Under the platform of a lifting robot lie two identical cross shafts that turn the lift levers through about 43°. Distances are from mid-length.

- Bearings: spherical, 25 mm bore, 20 mm wide, with their inner faces at 126 mm on both sides.
- Outer levers: pairs of 8 mm steel plates with 40.3 mm holes, at 86 to 94 and 112 to 120 mm on both sides.
- One shaft also carries the drive lever, two more such plates between 26 and 60 mm on one side.

With an off-centre load in a curve, up to 880 Nm passes from the drive lever to the far outer lever. With braking added, a bearing carries up to 12 kN. The levers are welded on, and all must stay in line. The hall is dry and dusty. We need 600 shafts a year.

Torque sets the middle and the bearings set the ends. In a plain 25 mm bar, 880 Nm would make 287 MPa of shear, above the 205 or so at which S355 yields. At 40 mm it is 70 MPa.

The stock is therefore 40 mm bright S355 bar, which fits the lever plates as bought and welds well. Only a journal is turned on each end.

- The journals are 24.96 mm in diameter, so the bearings slide on by hand.
- The load acts 10.2 mm outside the shoulder: 12 kN gives 122 Nm and 80 MPa there.
- The shoulders are 251.6 mm apart, which leaves 0.2 mm to each bearing. The shaft is located without being squeezed.
- Over all it measures 294 mm, 1 mm past each bearing.

Welding pulls the shaft, so it is straightened on its journals afterwards.

CAD program (CadQuery, mm):

```python
"""Lever shaft. It is straightened on its journals after the levers are welded on"""

import cadquery as cq

SHAFT_D = 25
PLAY = 0.04
GE_25 = (SHAFT_D, 42, 20, 16, 35.5)
LEVER_SHAFT_D = 40
LEVER_SHOULDER = 126
END_PLAY = 0.4
LEVER_SHAFT_END = LEVER_SHOULDER + GE_25[2] + 1

shaft = (
    cq.Workplane("XY")
    .cylinder(2 * LEVER_SHAFT_END, (SHAFT_D - PLAY) / 2)
    .edges("%CIRCLE")
    .chamfer(1)
)
shoulder = (
    cq.Workplane("XY")
    .cylinder(2 * LEVER_SHOULDER - END_PLAY, LEVER_SHAFT_D / 2)
    .edges("%CIRCLE")
    .chamfer(1)
)

result = shaft.union(shoulder)
```
